Sawdust from meat and bone falls round the saw's lower pulley into this part, which the operator tips out and washes every day. It stands against a flat panel that closes its open side; a separate low wall keeps the dust in when it is taken out. Measured from the pulley's axis and the panel's face, the pulley has a radius of 229 mm and lies 39.5 to 69.5 mm out, with a hand screw reaching 84 mm. The part's lower edge sits in a groove 5 mm wide, 442 mm below the axis. Its top lies under a hood 256 mm above the axis, where a spring clip holds its outer face 156 mm from the panel. The panel's rim and the stand leave 276 mm each side of the axis. 800 are needed a year.

A pan this large must be light and smooth, with no corners that hold fat. HDPE, vacuum formed over a raised tool from 5 mm sheet, does that with one cheap tool; the walls come out at about 3 mm.

Inside it is 494 mm wide at the panel and 153 mm deep. The sides lean 8 degrees so that it leaves the tool, and at the pulley's outer rim 8 mm is still free on each side. Inside corners between the walls have 25 mm radii, which keep the sheet from thinning and wipe clean.

A flat flange, 548 mm wide, lies against the panel, and its lower edge stands in the groove. The top is trimmed open 7 mm below the hood, so dust falls straight in and the clip can catch the edge.

Two half-round ribs stiffen the large outer face. A recess about 140 mm wide and 10 mm deep gives the hand a hold. Its back stands 10 mm into the pan, where a sharp corner of 125 degrees round its foot would hold fat, so the foot runs into the pan's inner face with a 5 mm radius.

The part in FreeCAD (millimetres):

```python
"""Scrap pan."""

from math import radians, tan

import FreeCAD as App
import Part
from FreeCAD import Vector

LOWER_Z = 504
PANEL_Z = (62, 763)
PAN_W, PAN_DEEP, PAN_Z, PAN_T, PAN_FLANGE, PAN_DRAFT, PAN_R = 494, 153, (84, 753), 3, 548, 8, 25
PAN_RIBS, PAN_RIB, PAN_GRIP, PAN_GRIP_Z, PAN_GRIP_R = 286, 4, (134, 44, 10), 336, 5


def frustum(low, high):
    """A block between two rectangles, each given as half width, y from, y to, z."""
    (x1, from1, to1, z1), (x2, from2, to2, z2) = low, high
    wedge = Part.makeWedge(-x1, z1, -to1, -to2, -x2, x1, z2, -from1, -from2, x2)
    return wedge.rotated(Vector(0, 0, 0), Vector(1, 0, 0), 90)


def edges_within(shape, low, high):
    """The edges whose middle lies in the box from low to high."""
    box = App.BoundBox(*low, *high)
    return [edge for edge in shape.Edges if box.isInside(edge.CenterOfMass)]


def grip_form(grow, deep):
    """The grip recess: a rounded rectangle that narrows into the pan."""
    x, y, r = (PAN_GRIP[0] - grow) / 2, (PAN_GRIP[1] - grow) / 2, 12 - grow / 2
    middle, floor = PAN_GRIP_Z - LOWER_Z, deep - PAN_GRIP[2]
    lean = PAN_GRIP[2] * tan(radians(35))
    along = frustum(
        (x - lean, middle - y + r, middle + y - r, floor),
        (x, middle - y + r, middle + y - r, deep),
    )
    across = frustum(
        (x - r, middle - y + lean, middle + y - lean, floor),
        (x - r, middle - y, middle + y, deep),
    )
    corners = []
    for turn, (i, j) in enumerate(((1, 1), (-1, 1), (-1, -1), (1, -1))):
        centre = Vector(i * (x - r), middle + j * (y - r), floor)
        corner = Part.makeCone(r - lean, r, PAN_GRIP[2], centre, Vector(0, 0, 1), 90)
        corners.append(corner.rotated(centre, Vector(0, 0, 1), 90 * turn))
    return along.multiFuse([across] + corners).removeSplitter()


def pan_form(grow):
    """The inside of the scrap pan, grown by a wall: y up, z out from the panel."""
    bottom, top, deep = PAN_Z[0] - LOWER_Z - grow, PAN_Z[1] - LOWER_Z + 80, PAN_DEEP + grow
    lean = grow * tan(radians(PAN_DRAFT))
    draft = deep * tan(radians(PAN_DRAFT))
    half = PAN_W / 2 + grow + lean
    form = frustum(
        (half, bottom - lean, top - lean, 0),
        (half - draft, bottom - lean + draft, top - lean - draft, deep),
    )
    form = form.makeFillet(PAN_R + grow, [e for e in form.Edges if e.CenterOfMass.z > 1])
    form = form.cut(grip_form(grow, deep))
    grip_edge = edges_within(
        form,
        (-PAN_GRIP[0] / 2 - 1, PAN_GRIP_Z - LOWER_Z - PAN_GRIP[1] / 2 - 1, deep - 0.1),
        (PAN_GRIP[0] / 2 + 1, PAN_GRIP_Z - LOWER_Z + PAN_GRIP[1] / 2 + 1, deep + 0.1),
    )
    # Rounded, so that no fat stays round the recess inside the pan
    form = form.makeFillet(PAN_GRIP_R + grow, grip_edge)
    start = PAN_Z[0] - LOWER_Z + 2 * PAN_R
    for x in (-PAN_RIBS / 2, PAN_RIBS / 2):
        rib_end = Vector(x, start, PAN_DEEP - 1)
        rib = Part.makeCylinder(
            PAN_RIB + grow, top - 2 * PAN_R - start, rib_end, Vector(0, 1, 0)
        )
        cap = Part.makeSphere(PAN_RIB + grow, rib_end, Vector(0, -1, 0), 0, 90, 360)
        form = form.fuse(rib.fuse(cap))
    return form.removeSplitter()


bottom, top = PANEL_Z[0] - LOWER_Z, PAN_Z[1] - LOWER_Z
flange = Part.makeBox(
    PAN_FLANGE, top + 100 - bottom, PAN_T, Vector(-PAN_FLANGE / 2, bottom, 0)
)
pan = pan_form(PAN_T).fuse(flange).removeSplitter()
pan = pan.makeFillet(
    1.5,
    edges_within(
        pan,
        (-PAN_FLANGE / 2 + 1, bottom + 1, PAN_T - 0.1),
        (PAN_FLANGE / 2 - 1, top + 99, PAN_T + 0.1),
    ),
)
pan = pan.cut(pan_form(0))
above = Part.makeBox(
    2 * PAN_FLANGE, 200, 4 * PAN_DEEP, Vector(-PAN_FLANGE, top, -2 * PAN_DEEP)
)

result = pan.cut(above).removeSplitter()
Part.show(result)
```
